- Rear end of an equipment chassis that slides into an anodised tube of 75 mm bore; it centres the chassis there.
- Datum: tube axis, y to starboard, z up.
- Two 6 mm rods end on its front face at y = ±29, z = 0, with M3 threads in their ends.
- A sheet tray lies on top at z = 15, with 2.9 mm holes at y = ±13. Circuit boards fill the space above it.
- A connector on the rear face has M2.5 threads at (26.9, -14.1) and (14.1, -26.9). Nothing may stand proud in front of it.
- A leak strip is screwed to the rear face at (0, -31).
- A sliding battery of 0.3 kg may press on the rod stops with 40 N.
- Five pieces a year, dry.

This plate rubs along an anodised bore every time the hull is opened, so I make it of acetal, which slides without scratching. Loads are small. A 5 mm sheet is thick enough to take M2.5 threads in its edge for the tray.

The outline is a 74.4 mm disc, 0.3 mm clear all round, cut off flat at z = 15 for the tray and boards. Laser cutting gives the outline and two windows, 28 and 12 mm across, in one go. The holes that set positions are then drilled in a jig.

M3 screws pass through 3.4 mm holes and clamp the plate square against the rod ends. The connector's screws come from the front and are countersunk, so their heads lie flush. The leak strip gets a tapped M2.5 hole.

CAD program (build123d, mm):

```python
"""Rear bulkhead. The plate lies flat here: x is the brief's y (starboard), y is its z (up), and z runs aft from the front face."""

from build123d import *

SIDES = (-1, 1)
ROD_Y = 29
BULKHEAD_XS = (280, 349, 474)
BULKHEAD_T = 5
BULKHEAD_R = 37.2
TRAY_Z = 15
TRAY_SCREW_Y = 13
PACK_Z = -10
LEAK_Z = -31
STERN_R = 29
STERN_ANGLE = 315
STERN_BOLT = 9
PITCH = {1.6: 0.35, 2: 0.4, 2.5: 0.45, 3: 0.5, 4: 0.7}
AFT = (1, 0, 0)
DOWN = (0, 0, -1)


def facing(at, way):
    """A place whose z points along way."""
    return Plane(at, x_dir=(0, 1, 0) if abs(way[0]) > 0.9 else AFT, z_dir=way).location


def drilled(place, d, depth, **more):
    """A hole that enters at place, against its z."""
    return dict(at=[round(v, 4) for v in place.position], along=[round(-v, 6) for v in Plane(place).z_dir], d=d, depth=depth, **more)


def tapped(place, size, thread, depth, pitch=None):
    fine = dict(pitch=pitch) if pitch else {}
    return drilled(place, round((size - (pitch or PITCH[size])) * 20) / 20, depth, tap=size, tap_depth=thread, **fine)


def bores(holes):
    """The cutters of a list of holes, each with its drill point, thread, reamed size and countersink."""
    cutters, lift = [], 0.2
    for hole in holes:
        plane, r, depth = Plane(hole["at"], z_dir=hole["along"]), hole.get("ream", hole["d"]) / 2, hole["depth"]
        wall = [(r, -lift)]
        if "tap" in hole:
            wall = [(hole["tap"] / 2, -lift), (hole["tap"] / 2, hole["tap_depth"]), (r, hole["tap_depth"])]
        if "countersink" in hole:
            wall = [(hole["countersink"] / 2 + lift, -lift), (r, hole["countersink"] / 2 - r)]
        outline = [(0, -lift), *wall, (r, depth), (0, depth + 0.3 * hole["d"])]
        cutters.append(plane * Solid.revolve(Face(Wire.make_polygon([(u, 0, v) for u, v in outline])), 360, Axis.Z))
    return cutters


def cut(*shapes):
    for shape in shapes:
        add(shape, mode=Mode.SUBTRACT)


STUD_HOLE_D = 3.1
BULKHEAD_TAPS = [tapped(facing((side * TRAY_SCREW_Y, TRAY_Z, BULKHEAD_T / 2), (0, 1, 0)), 2.5, 7.5, 9) for side in SIDES]
STUD_HOLES, ROD_END_HOLES = ([drilled(Pos(side * ROD_Y, 0, BULKHEAD_T), d, BULKHEAD_T + 0.5) for side in SIDES] for d in (STUD_HOLE_D, 3.4))
LEAK_TAPS = [tapped(Pos(0, LEAK_Z, BULKHEAD_T), 2.5, BULKHEAD_T + 1, BULKHEAD_T + 2)]
STERN_PLACE = Rot(STERN_ANGLE, 0, 0) * Pos(BULKHEAD_XS[2] + BULKHEAD_T, STERN_R, 0)
STERN_BOLTS = [tuple((STERN_PLACE * Pos(0, 0, side * STERN_BOLT)).position)[1:] for side in SIDES]
SOCKET_HOLES = [drilled(facing((y, z, 0), DOWN), 2.9, BULKHEAD_T + 0.5, countersink=5.8) for y, z in STERN_BOLTS]
REAR_BULKHEAD = BULKHEAD_R, [(0, PACK_Z, 28), (-23, -16, 12)]
REAR_BULKHEAD_HOLES = BULKHEAD_TAPS + LEAK_TAPS + ROD_END_HOLES + SOCKET_HOLES


def bulkhead_outline(r, windows):
    with BuildSketch() as disc:
        Circle(r)
        with Locations((0, TRAY_Z)):
            Rectangle(80, 30, align=(Align.CENTER, Align.MIN), mode=Mode.SUBTRACT)
        fillet(disc.vertices().filter_by_position(Axis.Y, TRAY_Z - 0.1, TRAY_Z + 0.1), 3)
        for y, z, d in windows:
            with Locations((y, z)):
                Circle(d / 2, mode=Mode.SUBTRACT)
    return disc.sketch


with BuildPart() as bulkhead:
    extrude(bulkhead_outline(*REAR_BULKHEAD), BULKHEAD_T)
    cut(bores(REAR_BULKHEAD_HOLES))

result = bulkhead.part
```
